Under the tail of a quadcopter, two braces from the rear motors end side by side. We need a tie that joins them from below, 500 a year.

Take the midpoint between the two tail screws as the origin. The screws are M3, at (±14, 0) mm, and pass up through the tie, the 6 mm thick braces and the plate above. The braces' ends are round, 9 mm across, and lie flat on the tie. Button heads 1.65 mm high and 5.7 mm across bear on its underside. The ground is 5 mm below the braces.

When both rear motors pull up at full thrust, the tail bends and the tie is stretched between its screws. Reckon with 180 N. It will meet grass and grit.

A flat link does this, since the load is a straight pull. It is routed from 2 mm phenolic laminate, which stands in for woven carbon plate; only a carbon tie may fly. With the 1.65 mm heads under it, that leaves 1.35 mm to the ground.

The ends are round eyes of 4.5 mm radius, the same as the braces', so nothing sticks out to catch grass. With a 3.2 mm hole, 5.8 mm of width is left beside each screw. The pull there is 180 / (5.8 × 2) = 16 MPa, which is low for the laminate.

Between the eyes, extra width would add weight but no strength, because the holes already set the weakest section. Two 18 mm hollows therefore bring the link down to 6 mm in the middle, about as much as remains at the holes. The large radius leads the pull gently from eye to waist. The link is the same both ways round and either side up.

The part in FreeCAD (millimetres):

```python
"""Arm connector. Ties the two braces together under the tail"""

import math
import FreeCAD as App
import Part
from FreeCAD import Vector

PLATE_T = 2
M3_CLEAR = 3.2
TAIL_POST = (14, 88)
BRACE_EYE_R = 4.5


def belt(circles):
    """A face bounded by arcs (x, y, r) and their tangents, anticlockwise; a negative r is a hollow."""
    def touch(c, a):
        return Vector(c[0] + c[2] * math.sin(a), c[1] - c[2] * math.cos(a), 0)

    pairs = list(zip(circles, circles[1:] + circles[:1]))
    ways = [math.atan2(b[1] - a[1], b[0] - a[0]) + math.asin((a[2] - b[2]) / math.dist(a[:2], b[:2])) for a, b in pairs]
    edges = []
    for (a, b), came, goes in zip(pairs, ways[-1:] + ways, ways):
        sweep = (goes - came) % math.tau if a[2] > 0 else -((came - goes) % math.tau)
        if a[2]:
            edges.append(Part.Arc(touch(a, came), touch(a, came + sweep / 2), touch(a, goes)).toShape())
        edges.append(Part.LineSegment(touch(a, goes), touch(b, goes)).toShape())
    return Part.Face(Part.Wire(edges))


def across_y(half):
    """An outline from its +x half, given from front to rear."""
    return half + [(-x, y, r) for x, y, r in reversed(half) if x]


def pair(x, y):
    return [(x, y), (-x, y)]


outline = belt(across_y([(0, -21, -18), (TAIL_POST[0], 0, BRACE_EYE_R), (0, 21, -18)]))
tie = outline.extrude(Vector(0, 0, PLATE_T))
for x, y in pair(TAIL_POST[0], 0):
    tie = tie.cut(Part.makeCylinder(M3_CLEAR / 2, PLATE_T, Vector(x, y, 0)))

result = tie
Part.show(result)
```
